On a wire-laying head, this part guides solid copper wire of up to 3 mm from the cutter's block to a changeable tip.

- The block has an M8 thread 11 deep in its lower face, whose 6.8 drill goes 14.75 deep, and the wire comes to it through a 5.2 mm bore on the same axis.
- The tip is 8 mm across, with an M6 stub 6 long, at whose end its bore opens to 4. Its shoulder must sit 99 below the block's face.
- After each cut a new wire end is pushed through from above and mustn't catch on the way in.
- Wire drags on the tip, which ends 12 beyond the shoulder, with up to 20 N sideways.
- The head works close to the part's walls, so the lower end shouldn't be thicker than the tip.

15 a year, plus spares.

Copper wire slides through this part all day, so I choose brass, which turns easily and won't score the wire. It is turned from drawn tube with a 4 mm bore, which passes 3 mm wire with room to spare.

The upper end has an M8 stub 9 long, and beyond its thread a plain nose 6.4 across and 5 long. The nose's mouth is chamfered to 5.6, wider than the block's 5.2 bore. Without the nose that bore would end 5.75 above the mouth, and a lean of about 2 degrees would land a fresh wire end on the rim. The nose leaves a gap of 0.75, which takes a lean of up to about 15 degrees. A 2 mm relief under the shoulder lets the thread run out and the shoulder seat.

That relief, 6.4 outside and 4 inside, is the weakest section. At 111 from the tip's end, 20 N makes 2.2 N m, or about 102 MPa without counting the shoulder's support.

Keeping the shoulder seated against those 2.2 N m takes about 1.1 kN, or 1.7 N m of tightening, and a body round all over would give a spanner no hold. So it has two flats 8 across and 8 long, 5 below the shoulder, which also hold it while the tip is changed.

The body is 10 across and narrows to the tip's 8 over its last 4 mm. The lower end is tapped M6, 6 deep, for the 6 mm stub. The thread is cut by a bottoming tap, so that its drill can stop at 7.5: a drill 11 deep would leave the wire's end 5 mm of wider hole to cross, and this one leaves 1.5. Even there the end can catch on a mouth no wider than the 4 mm bore it left. I therefore ask the tip's designer to open that mouth to 4.5, which takes a lean of up to about 9 degrees, and to chamfer the end of the stub's thread by no more than 0.6, which leaves a rim of 0.15.

The part in build123d (millimetres):

```python
"""Nozzle. z = 0 is the shoulder that seats on the block's lower face, and z points down to the tip."""

from math import hypot
from build123d import *

Z = Vector(0, 0, 1)
HANGING = (Align.CENTER, Align.CENTER, Align.MAX)
PITCH = {2: 0.4, 2.5: 0.45, 3: 0.5, 4: 0.7, 5: 0.8, 6: 1, 8: 1.25, 12: 1.75, 20: 2.5}  # ISO metric coarse
GUIDE_FAR = 54
WIRE_BORE = 4
TUBE_THREAD = 8
TUBE_STUB = 9
TUBE_RELIEF = (2, 6.4)
TUBE_MOUTH = 0.8
TUBE_NOSE = (6.4, 5)  # width and length beyond the thread: it brings the mouth close to the block's bore
NOZZLE_D = 10
FLATS = (8, 8, 5)  # for a spanner: width across, length, and distance from the shoulder
TIP_REACH = 165
TIP_D = 8
TIP_LONG = 12
TIP_THREAD = 6
TIP_STUB = 6


def facing(point, way):
    """The place of a hole or screw that goes in along way."""
    return Location(Plane(Vector(point), z_dir=-Vector(way)))


def boss(points, way, d, long, mode=Mode.ADD):
    with Locations(*[facing(p, way) for p in points]):
        Cylinder(d / 2, long, align=HANGING, mode=mode)


def drill(points, way, d, depth):
    boss(points, way, d, depth, Mode.SUBTRACT)


def tap(points, way, size, depth):
    """Blind threads, cut by a bottoming tap and drilled one and a half pitches deeper."""
    drill(points, way, size, depth)
    drill(points, way, round(size - PITCH[size], 1), depth + 1.5 * PITCH[size])


def chamfered(profile):
    """A profile of (r, z) points, in which (r, z, c) stands for a corner with a chamfer c."""
    points = []
    for k, p in enumerate(profile):
        for q in (profile[k - 1], profile[(k + 1) % len(profile)]) if len(p) > 2 else ():
            share = p[2] / hypot(q[0] - p[0], q[1] - p[1])
            points.append((p[0] + (q[0] - p[0]) * share, p[1] + (q[1] - p[1]) * share))
        if len(p) == 2:
            points.append(p)
    return points


def turned(profile, mode=Mode.ADD):
    with BuildSketch(Plane.XZ) as half:
        Polygon(*chamfered(profile), align=None)
    revolve(half.sketch, Axis.Z, mode=mode)


def threaded_stub(size, long, relief, root, nose):
    """The thread's end is chamfered down to the nose."""
    return [(root / 2, 0), (root / 2, -relief), (size / 2, -relief), (size / 2, (size - nose) / 2 - long), (nose / 2, -long)]


def tube_profile(d, end):
    """A wire tube with its threaded stub and nose below z = 0; end runs from the bore round its other end."""
    nose, mouth_z = TUBE_NOSE[0], -TUBE_STUB - TUBE_NOSE[1]
    return [*end, (d / 2, 0), *threaded_stub(TUBE_THREAD, TUBE_STUB, *TUBE_RELIEF, nose), (nose / 2, mouth_z), (WIRE_BORE / 2, mouth_z, TUBE_MOUTH)]


NOZZLE_LONG, TIP_TAP = TIP_REACH - TIP_LONG - GUIDE_FAR, TIP_STUB
NOZZLE_PROFILE = tube_profile(NOZZLE_D, [(WIRE_BORE / 2, NOZZLE_LONG), (TIP_D / 2, NOZZLE_LONG), (NOZZLE_D / 2, NOZZLE_LONG - 4)])

with BuildPart() as nozzle:
    turned(NOZZLE_PROFILE)
    tap([(0, 0, NOZZLE_LONG)], -Z, TIP_THREAD, TIP_TAP)
    across, long, start = FLATS
    with Locations(*[(s * (across + NOZZLE_D) / 2, 0, start + long) for s in (-1, 1)]):
        Box(NOZZLE_D, NOZZLE_D, long, align=HANGING, mode=Mode.SUBTRACT)

result = nozzle.part
```
